Seven leads and air tubes, together 14.6 mm across, pass through the middle of a robot's hollow forearm gear, whose input shaft spins round them at 3,000 rpm. They need a guard that turns with the forearm.

The datum is the inner face of the forearm's 8 mm end wall, which has a 30 mm bore. Twelve M3 screws on a 40 circle pass through that wall into the gear's output. The gear and its pulley have a 19 mm bore, and the pulley's screw heads end 75 mm from the datum. A bracket with a 22 mm hole stands at 80 to 84 mm. It carries the gear's motor, and its slots let it shift 1.25 mm up or down from the middle to tighten the belt. The forearm turns ±170 degrees. Production is 300 robots a year, one guard in each.

Between a 14.6 mm bundle and a 19 mm bore there is little room. The tube is 16 mm inside and 18 outside, which leaves 0.5 mm to the spinning shaft. With a 1 mm wall over that length, a plastic tube would touch the shaft at about 20 N on its free end, so I turn it from 6061.

It ends 83 mm from the datum, past the pulley's screw heads and 3 mm inside the bracket's hole. No lead can then reach a turning part. The hole leaves 2 mm round the tube with the bracket in the middle of its slots, and 0.75 mm on the near side with it at either end.

A collar 5 mm long and 0.04 mm over size presses into the wall's 30 mm bore and holds the tube straight. The 47 mm flange, 2 mm thick, has twelve holes and lies under the heads of the gear's own screws. It serves as their common washer, and the tube needs no screws of its own.

CAD program (CadQuery, mm):

```python
"""J4 guard tube."""

import cadquery as cq

FOREARM_LENGTH = 355  # J3 to the wrist centre
CLEAR = {3: 3.4, 4: 4.5, 5: 5.5, 6: 6.6}
TIGHT = 0.02  # for the press fit: the collar is twice this over the wall's bore
CHAMFER = 0.3
RING_SCREWS = 12
HOLLOW_17_OUT_Z, HOLLOW_17_OUT_CIRCLE = 20, 40
J4_SEAT = 72
J4_MOTOR_X = 16
J4_OUTPUT = J4_SEAT + HOLLOW_17_OUT_Z - FOREARM_LENGTH
FOREARM_BULKHEAD, FOREARM_BORE = 8, 30
J4_TUBE = (18, 16, 47, 2)  # outside, bore, flange, its thickness
COLLAR = 5  # length of the press fit

BULKHEAD_IN = J4_OUTPUT + FOREARM_BULKHEAD
J4_TUBE_END = J4_MOTOR_X + 1 - FOREARM_LENGTH - BULKHEAD_IN

outside, bore, flange, thickness = J4_TUBE

result = (
    cq.Workplane("XY")
    # flange
    .circle(flange / 2)
    .extrude(thickness)
    .edges("%CIRCLE")
    .chamfer(CHAMFER)
    # press-fit collar
    .faces("<Z")
    .workplane()
    .circle(FOREARM_BORE / 2 + TIGHT)
    .extrude(COLLAR)
    .faces("<Z")
    .edges()
    .chamfer(CHAMFER)
    # tube and its bore
    .faces("<Z")
    .workplane()
    .circle(outside / 2)
    .extrude(-COLLAR - J4_TUBE_END)
    .faces("<Z")
    .workplane()
    .hole(bore)
    .faces("<Z")
    .edges()
    .chamfer(CHAMFER)
    .faces(">Z")
    .edges(cq.selectors.RadiusNthSelector(0))
    .chamfer(CHAMFER)
    # screw holes
    .faces(">Z")
    .workplane()
    .polarArray(HOLLOW_17_OUT_CIRCLE / 2, 0, 360, RING_SCREWS)
    .hole(CLEAR[3], thickness)
)
```
